- Closes the gear case at a robot's wrist and supports the shaft that comes out of it.
- Datum: the case's outer face, on the shaft's axis; depths run inward.
- Case mouth: 47 mm bore, 3 mm deep, then a 46 mm room.
- Shaft: hardened steel, 15.96 mm. It carries its own sealing ring in a 2 mm groove at depth 3.5.
- A worm wheel on the shaft has its face at depth 8. It needs 0.2 mm of end play.
- A tool block turns 1 mm outside the datum face.
- Load on this support: up to 1.25 kN across the shaft, which swings slowly through 180 degrees.
- Grease inside, sewage and spray outside.
- 20 a year.

Cover, bearing and sealing surface can be one piece if its metal runs well on hardened steel, so it is turned from phosphor bronze. A steel cover with a pressed bush would add a joint for the sealing ring to cross.

The rim is 46.96 mm across and 3 mm thick. It is bonded into the mouth against the 0.5 mm ledge and ends flush, so the tool block passes freely.

Three millimetres are too short to guide a shaft. A hub of 24 mm therefore runs inward until it stands 0.2 mm from the worm wheel, and limits the end play there. That makes the 16 mm bore 7.8 mm long. A 0.5 mm chamfer at its mouth would lead the shaft in, but it doesn't suit the sealing ring. The ring enters by the same mouth and stands out to 16.6 mm (1.5 mm cord on a 13.6 mm groove floor), and the edge of a 45 degree chamfer can shave it, which would let sewage into the gear case. The mouth therefore has a lead-in of 20 degrees, 1.3 mm long, with its inner edge rounded to a 1 mm radius and polished. It is 16.95 mm wide and passes over the ring. Less the shaft's groove, the lead-in and its rounded edge, 4.3 mm bear: 1.25 kN / (16 x 4.3 mm) = 18 MPa, modest for greased bronze at this speed.

The part in FreeCAD (millimetres):

```python
"""Wrist plug. A bronze plug that closes the wrist case and bears its shaft, the spindle. z runs along the shaft, out of the case; the datum face lies at z = -14.5, and depths run toward -z."""

import FreeCAD as App
import Part
from FreeCAD import Vector

WORM_WHEEL_W = 15
BOND = 0.04
WRIST_IN = -14.5
WORM_Y = -30
WRIST_PLUG = (47, 3)
SPINDLE_D = 16
SEAL_MOUTH, SEAL_LEAD, SEAL_BLEND = 16.95, 1.3, 1  # the sealing ring's lead-in, 20 degrees: its width and length, and the radius that blends it into the bore


def section(*rows):
    """The half section of a turned piece. A row is (diameter, z), or (diameter, z, chamfer)."""
    corners, points = [Vector(r[0] / 2, 0, r[1]) for r in rows], []
    for k, (row, p) in enumerate(zip(rows, corners)):
        points += [p + (q - p).normalize() * row[2] for q in (corners[k - 1], corners[(k + 1) % len(rows)])] if len(row) > 2 else [p]
    return Part.Face(Part.makePolygon(points + points[:1]))


inner, d, t = WORM_Y + WORM_WHEEL_W / 2 + 0.2, WRIST_PLUG[0] - BOND, WRIST_PLUG[1]
profile = section((SPINDLE_D, inner), (24, inner), (24, WRIST_IN - t), (d, WRIST_IN - t, 0.3), (d, WRIST_IN), (SEAL_MOUTH, WRIST_IN), (SPINDLE_D, WRIST_IN - SEAL_LEAD))
plug = profile.revolve(Vector(0, 0, 0), Vector(0, 0, 1), 360)
lead_in = [e for e in plug.Edges if isinstance(e.Curve, Part.Circle) and abs(e.CenterOfMass.z - (WRIST_IN - SEAL_LEAD)) < 1e-4]
plug = plug.makeFillet(SEAL_BLEND, lead_in)  # the lead-in's inner edge

result = plug
Part.show(result)
```
